Cover two limit switches on a machined pad, and let their cable out. The pad is 50 mm wide, from z = −12 to z = 32 mm, with x = 0 on its middle. The switches are M8, at x = ±8 mm and z = 20.5 mm. They stand 12.5 mm out of the pad, each with a 13 mm locknut, and a 2.5 mm lead leaves the end of each. The leads are spliced inside to one 5 mm cable, which arrives from the −z side. A stop pin's end stands 1 mm proud at z = 13 mm.

Below z = 4 mm the pad may be tapped M5, 10 mm deep; above that it is taken. Don't go beyond the pad's outline.

The unit is hosed down, rained on and knocked in hire use, so aim for IP66, and a tug on the cable must not reach the splices. 400 a year.

Knocks and hosing ask for a stiff metal cover. It is milled from 6061 and anodised black; 400 a year of so small a block don't need a casting tool.

The outline is the pad's, 50 × 44 mm, and the box is 28 mm high. Its room is 33 mm wide and 25 mm deep: 12.5 mm remains above the switches for leads and splices. The locknuts set its width. They stand 16 mm apart and measure 15 mm across corners, so they can take 31 mm, and the box can shift 0.25 mm either way on its screws. A room of 31 mm would leave them no clearance; 33 mm leaves 1 mm on each side, and 0.75 mm when the box has shifted. The gasket's designer is asked to make its opening 33 mm wide too.

Both M5 screws sit at z = −5.5 mm, below the room, so they don't pierce the seal. There the box seats metal to metal. Above z = 1 mm its face is cut back 1.3 mm for a 2 mm foam gasket, so the step sets the squeeze, 35%, and not the screws' torque.

The cable enters through a 5.5 mm hole, opened to 8 mm for a rubber bush 12 mm long. An M4 set screw clamps the bush and takes any tug. It goes in from the open side, so the fitted box hides it.

The part in CadQuery (millimetres):

```python
"""Switch box. Its open side lies on z = 0, against the pad; x is the pad's x, and y is the pad's z."""

import cadquery as cq

CLEAR = {4: 4.5, 5: 5.5, 6: 6.6, 16: 18}
PAD_W = 50
PAD_Z = (-12, 32)
SWITCH_BOX_H, SWITCH_BOX_WALL, SWITCH_CABLE_H = 28, 3, 19
SWITCH_ROOM_W, SWITCH_ROOM_Z, SWITCH_ROOM_R = 33, 4.5, 4.5  # the locknuts can take 31 mm of the width
SWITCH_SCREW_X = 16
SWITCH_SCREW_Z = -5.5
SWITCH_SCREW_GRIP = 12
SWITCH_SCREW_ROOM = 9
REBATE = 1.3
REBATE_Z = 1
BUSH_HOLE = 8
BUSH_L = 12
SWITCH_ROOM = (SWITCH_ROOM_W, PAD_Z[1] - SWITCH_BOX_WALL - SWITCH_ROOM_Z, SWITCH_BOX_H - SWITCH_BOX_WALL)
CABLE_ENTRY = cq.Workplane("XZ", origin=(0, PAD_Z[0], SWITCH_CABLE_H))


def switch_outline():
    return (
        cq.Workplane("XY", origin=(0, sum(PAD_Z) / 2, 0))
        .rect(PAD_W, PAD_Z[1] - PAD_Z[0])
        .extrude(SWITCH_BOX_H)
        .edges("|Z")
        .fillet(2)
    )


def switch_room():
    return (
        cq.Workplane("XY", origin=(0, SWITCH_ROOM_Z + SWITCH_ROOM[1] / 2, 0))
        .rect(*SWITCH_ROOM[:2])
        .extrude(SWITCH_ROOM[2])
        .edges("|Z")
        .fillet(SWITCH_ROOM_R)
    )


rebate = cq.Workplane("XY", origin=(0, REBATE_Z, 0)).box(PAD_W, PAD_W, REBATE, centered=(True, False, False))

box = (
    switch_outline()
    .cut(switch_room())
    .cut(rebate)
    .copyWorkplane(cq.Workplane("XY", origin=(0, 0, SWITCH_BOX_H)))
    .pushPoints([(-SWITCH_SCREW_X, SWITCH_SCREW_Z), (SWITCH_SCREW_X, SWITCH_SCREW_Z)])
    .cboreHole(CLEAR[5], SWITCH_SCREW_ROOM, SWITCH_BOX_H - SWITCH_SCREW_GRIP)
)
box = box.cut(CABLE_ENTRY.circle(CLEAR[5] / 2).extrude(-(SWITCH_ROOM_Z - PAD_Z[0] + 1)))
box = box.cut(CABLE_ENTRY.circle(BUSH_HOLE / 2).extrude(-BUSH_L))
# a set screw from the open side clamps the cable in its rubber bush
box = box.cut(cq.Workplane("XY").moveTo(0, SWITCH_SCREW_Z).circle(2).extrude(SWITCH_CABLE_H))

result = box
```
